We need 100,000 pinions a year for the last and most heavily loaded mesh of a servo.

The pinion drives the output wheel at 3.3:1. That wheel has 33 teeth, module 0.5, 20 degrees, profile shift +0.12, 17.5 mm tip diameter and a 5 mm face; the centres are 11 mm apart. Call the wheel's underside zero and measure up. A hardened steel wheel, 2.2 mm thick, sits on the pinion from 5.6 to 7.8 mm and brings in the torque: 0.54 N m at stall.

Both turn on a fixed 2 mm dowel (m6, up to 2.008 mm), greased, at up to 236 rpm. The gear below ends at -0.15 mm and a brass thrust face lies at 8.1 mm; the pinion should take the rubbing at both ends. Bear in mind that our shop cannot grind a bore this small.

A ratio of 3.3 to 33 teeth fixes ten teeth. So few would be undercut, so the profile is shifted outward by 0.42 module; ten teeth need (17 - 10) / 17 = 0.41. The tip is cut to 6.3 mm to leave a stout land, and 1.07 mm of steel remains between tooth root and bore.

The mesh carries about 200 N, hence case-hardened 16MnCr5. The piece is turned, reamed and hobbed over its full 8 mm length. One end of the blank is turned smaller, so its teeth come out as stubs 5.42 mm across and 2.3 mm long. These press into a matching hole in the wheel, so the teeth carry the torque and the press can stay light. That spigot is ground after hardening.

The bore cannot be ground, so it is reamed to 2.03 mm beforehand. The extra hundredth allows for the steel wheel's squeeze. The pinion stands 0.1 mm proud of both wheels and takes the thrust.

CAD program (FreeCAD, mm):

```python
"""Pinion 3, drawn upside down: z = 0 is its spigot's end, which in the servo lies on top, 7.9 mm above the output wheel's underside."""

import math
import FreeCAD as App
import Part
from FreeCAD import Vector


class Gear:
    def __init__(self, teeth, module, shift, tip, thinned):
        self.teeth = teeth
        self.module = module
        self.shift = shift
        self.tip = tip
        self.thinned = thinned


PRESSURE_ANGLE = 20
LITTLE = 0.015
OVERCUT = 0.03  # tooth outlines run so far past the turned blank
PINION_3 = Gear(10, 0.5, 0.42, 6.3, LITTLE)
THRUST = 0.1  # a pinion stands so far proud of its wheel
GEAR_GAP = 0.6  # between gears that overlap: twice what their end play can close
WHEEL_1_T, WHEEL_2_T, OUTPUT_T, WHEEL_3_T = 1.2, 1.6, 5, 2.2
WHEEL_1_Z = 24.7
WHEEL_2_Z = WHEEL_1_Z + WHEEL_1_T + GEAR_GAP
OUTPUT_Z = WHEEL_2_Z + WHEEL_2_T + GEAR_GAP + THRUST
WHEEL_3_Z = OUTPUT_Z + OUTPUT_T + GEAR_GAP
PINION_3_Z = OUTPUT_Z - THRUST
STACK_TOP = WHEEL_3_Z + WHEEL_3_T + THRUST
PINION_3_L = STACK_TOP - PINION_3_Z
SPIGOT_LEAD = 0.15
TOOTH_CHAMFER = 0.15
PINION_3_BORE = 2.03  # reamed larger, since the press of its steel wheel closes it


def pitch_d(gear):
    return gear.module * gear.teeth


def root_d(gear):
    return gear.module * (gear.teeth - 2.5 + 2 * gear.shift)


def spigot_d(gear):
    """A pinion's teeth are turned down to the middle of their working depth."""
    return gear.module * (gear.teeth + 2 * gear.shift)


def polar(radius, degrees):
    return Vector(radius * math.cos(math.radians(degrees)), radius * math.sin(math.radians(degrees)), 0)


def half_tooth(gear, radius):
    """Half the angle that an involute tooth covers at a radius, in degrees."""
    involute = lambda a: math.tan(a) - a
    pressure = math.radians(PRESSURE_ANGLE)
    thick = gear.module * (math.pi / 2 + 2 * gear.shift * math.tan(pressure)) - gear.thinned
    base = pitch_d(gear) / 2 * math.cos(pressure)
    return math.degrees(thick / pitch_d(gear) + involute(pressure) - involute(math.acos(min(1, base / radius))))


def toothed(gear, tip):
    """The outline of a spur gear, a tooth on +x; tip cuts it short."""
    high, low = tip / 2, root_d(gear) / 2
    foot = max(low, pitch_d(gear) / 2 * math.cos(math.radians(PRESSURE_ANGLE)))
    radii = foot, (foot + high) / 2, high
    step = 360 / gear.teeth
    land, gap = half_tooth(gear, high), half_tooth(gear, low)
    tooth = []
    for side in (-1, 1):
        flank = [polar(r, side * half_tooth(gear, r)) for r in radii]
        tooth.append(Part.Arc(*flank).toShape())
        if foot > low:
            tooth.append(Part.LineSegment(polar(low, side * gap), flank[0]).toShape())
    tooth.append(Part.Arc(*[polar(high, a) for a in (-land, 0, land)]).toShape())
    tooth.append(Part.Arc(*[polar(low, a) for a in (gap, step / 2, step - gap)]).toShape())
    edges = [edge.rotated(Vector(0, 0, 0), Vector(0, 0, 1), k * step) for k in range(gear.teeth) for edge in tooth]
    return Part.Face(Part.Wire(Part.sortEdges(edges)[0]))


def turned(*corners):
    """The half section of a round piece about z, from (diameter, z) corners."""
    points = [Vector(d / 2, 0, z) for d, z in corners]
    return Part.Face(Part.makePolygon(points + points[:1]))


def pinion_profile(gear, length, spigot):
    """(diameter, z) along the outside of a pinion, from its spigot's end on z = 0 up."""
    stub, tip = spigot_d(gear), gear.tip
    return [(stub - 2 * SPIGOT_LEAD, 0), (stub, SPIGOT_LEAD), (stub, spigot), (tip, spigot), (tip, length - TOOTH_CHAMFER), (tip - 2 * TOOTH_CHAMFER, length)]


PINION_3_PROFILE = pinion_profile(PINION_3, PINION_3_L, WHEEL_3_T + THRUST)
gear = PINION_3
profile = PINION_3_PROFILE
bore = PINION_3_BORE

length = profile[-1][1]
blank = turned((bore, 0), *profile, (bore, length)).revolve(Vector(0, 0, 0), Vector(0, 0, 1), 360)
# the blank's seam goes in a gap, so that it splits no tooth
blank.rotate(Vector(0, 0, 0), Vector(0, 0, 1), 180 / gear.teeth)
teeth = toothed(gear, gear.tip + OVERCUT).extrude(Vector(0, 0, length))

result = blank.common(teeth)
Part.show(result)
```
